A toothed belt, 15 mm wide, must not climb off the open lower end of a small pinion in a robot's tool drive, and the pinion itself must be kept from creeping off its shaft. The pinion is 16.4 across its teeth, the belt's back runs on a circle of 18.8 round it, and the shaft has an M3 thread in its end, 0.2 inside the pinion's face; a plastic cover begins 3.8 below that face and leaves a radius of about 14. The belt's edge touches only lightly, and 1,500 are needed a year.

One disc does both jobs. At 21 across it stands 1.1 beyond the belt's back, which is enough to turn the edge back, and it stays well inside the cover's radius.

Height is short: 1 mm of disc and 1.65 of button head leave 1.15 to the cover. So the disc is flat and 1 mm thick, with a plain 3.4 hole. The shaft ends 0.2 inside the pinion, so the screw pulls the disc against the pinion and not against the shaft.

It is laser cut from 304 sheet and deburred. Stainless needs no coating, which a rubbing belt edge would wear off. Turning so thin a disc would cost more.

The model, in build123d:

```python
"""Belt flange."""

import math
from build123d import *

UP = (0, 0, 1)
CLEAR = {3: 3.4, 4: 4.5, 5: 5.5, 6: 6.6, 8: 9.0}  # ISO 273
BELT_FLANGE_D = 21
BELT_FLANGE_T = 1


def facing(point, out):
    return Plane(origin=point, z_dir=out).location


def chamfered(profile):
    """Points (r, z), where a third number breaks that corner."""
    points = []
    for before, here, after in zip(profile[-1:] + profile[:-1], profile, profile[1:] + profile[:1]):
        if len(here) == 2:
            points.append(here)
            continue
        for other in (before, after):
            share = here[2] / math.dist(here[:2], other[:2])
            points.append((here[0] + (other[0] - here[0]) * share, here[1] + (other[1] - here[1]) * share))
    return points


def section(profile):
    with BuildSketch(Plane.XZ) as sketch:
        with BuildLine():
            Polyline(*chamfered(profile), close=True)
        make_face()
    return sketch.sketch


def turned(profile):
    with BuildPart() as part:
        revolve(section(profile), Axis.Z)
    return part.part


def drill(table):
    """Cuts hole patterns from the piece in hand."""
    for h in table:
        mouth = [(0, 0), (h.seat[0] / 2, 0), (h.seat[0] / 2, -h.seat[1]), (h.d / 2, -h.seat[1])] if h.seat else [(0, 0), (h.d / 2, 0)]
        point = [(h.core / 2, -h.depth), (h.core / 2, -h.drilled), (0, -h.drilled - 0.3 * h.core)]
        cutter = turned(list(dict.fromkeys(mouth + [(h.d / 2, -h.depth)] + ([(0, -h.depth)] if h.through else point))))
        with Locations(*[facing(p, h.out) for p in h.at]):
            add(cutter, mode=Mode.SUBTRACT)


def round_holes(at, d):
    with Locations(*[p[:2] for p in at]):
        Circle(d / 2, mode=Mode.SUBTRACT)


def belt_flange_flat():
    with BuildSketch() as sketch:
        Circle(BELT_FLANGE_D / 2)
        round_holes([(0, 0)], CLEAR[3])
    return sketch.sketch


sketch = belt_flange_flat()
thickness = BELT_FLANGE_T
holes = ()

with BuildPart() as part:
    extrude(sketch, thickness, dir=UP)
    drill(holes)

result = part.part
```
